- Bearing for the slow joints of a robot's two arms: shoulders, wrists and a panning head. One size is wanted for all.
- Shafts of 29.94 to 29.95 mm, stainless steel.
- Seats are 35 H7 in aluminium, 6 or 8 mm deep.
- It also takes side thrust against a 30 x 42 mm shim ring, a shaft's collar or a flat platform. The space for this beside the plate is 1.6 mm, of which 0.1 mm must stay free as end play.
- Worst load is at a shoulder: two actuators push 5.8 kN together at their peak, shared by two bushes, 2.9 kN each.
- Swings at 5 to 10 degrees a second, greased, in rain and grit.
- 500 a year.

At 10 degrees a second a 30 mm shaft slides at under 3 mm/s, so a greased plain bush is enough, and the 2.5 mm between shaft and seat leaves no room for a standard ball bearing. The load of 2.9 kN on 30 × 6.7 mm is 14 MPa, comfortable for phosphor bronze at that speed.

The body is 6 mm long, to suit the thinnest plate. A flange of 42 by 1.5 mm takes the side thrust on the full face of the shim.

The outside is 35.07 mm for a firm press in the H7 seat. Pressing squeezes the thin wall inward, so the bore is turned to 30.04 mm and closes to its running size in place, without reaming. For that to work the wall must be even, so seat and bore are turned in one chucking. Chamfers at the bore's ends let the shaft enter and hold a little grease.

The model, in FreeCAD:

```python
"""Pivot bush."""

import FreeCAD as App
import Part
from FreeCAD import Vector

PIVOT_D = 30
BUSH_D = 35
BUSH_FLANGE = 1.5


def turned(profile):
    """Revolves a profile of (diameter, z) about Z."""
    points = [Vector(diameter / 2, 0, z) for diameter, z in profile]
    face = Part.Face(Part.makePolygon(points + points[:1]))
    return face.revolve(Vector(0, 0, 0), Vector(0, 0, 1), 360)


d, bore = BUSH_D + 0.07, PIVOT_D + 0.04
bush = turned([(PIVOT_D + 0.6, -6), (d - 1, -6), (d, -5.5), (d, 0), (42, 0), (42, BUSH_FLANGE), (PIVOT_D + 1, BUSH_FLANGE), (bore, 1), (bore, -5.7)])

result = bush
Part.show(result)
```
